Inside a sealed gas tank stands a resin-cast voltage transformer of about 20 kg. Two of these pieces hold it off the tank's floor.

- Each takes two of the transformer's feet, 120 apart. The foot plate is 4 thick, with 11 holes.
- The feet are held by M10 x 20 flange bolts, put in from above.
- The floor is 6 mm steel plate and must stay gas-tight: no hole, and no bolt pressing on it.
- The joint also earths the transformer, so a cable lug may lie under a bolt head.
- Loads: the transformer's weight, and transport shocks of 5 g, about 250 N at each bolt.
- Needed: 240 a year.

Bolts through the floor would each be a possible leak, so the threads must stand on top of it. I saw flat bar of 30 x 20 to 150 long, drill and tap two M10 holes 120 apart, and weld it down. One bar for two feet keeps their spacing right, which two loose bosses would not.

The height follows from the bolt. A 20 long bolt through a 4 foot reaches 16 down, so a 20 high bar leaves 4 under its tip. It cannot touch the floor, even though the holes are tapped right through for ease.

Sixteen of thread in mild steel is 1.6 diameters, far more than 250 N asks, and a lug under the head costs little of it. The bar's ends reach 15 beyond the holes, which leaves 10 of metal round each thread.

The part in OpenSCAD (millimetres):

```openscad
// Transformer pad. Flat bar along x, tapped for two feet of a unit.

$fn = 96;

SIDES = [-1, 1];
VT_FEET = [for (x = SIDES, y = SIDES) [x * 115, y * 60]];
FOOT_BOSS = 30;
LARGE_BOSS_H = 20;

tap = 10;
height = LARGE_BOSS_H;
span = norm(VT_FEET[1] - VT_FEET[0]);
eps = 0.01;

difference() {
    translate([-(span + FOOT_BOSS) / 2, -FOOT_BOSS / 2, -height])
        cube([span + FOOT_BOSS, FOOT_BOSS, height]);

    for (s = SIDES)
        translate([s * span / 2, 0, -height - eps])
            cylinder(d = tap, h = height + 2 * eps);
}
```
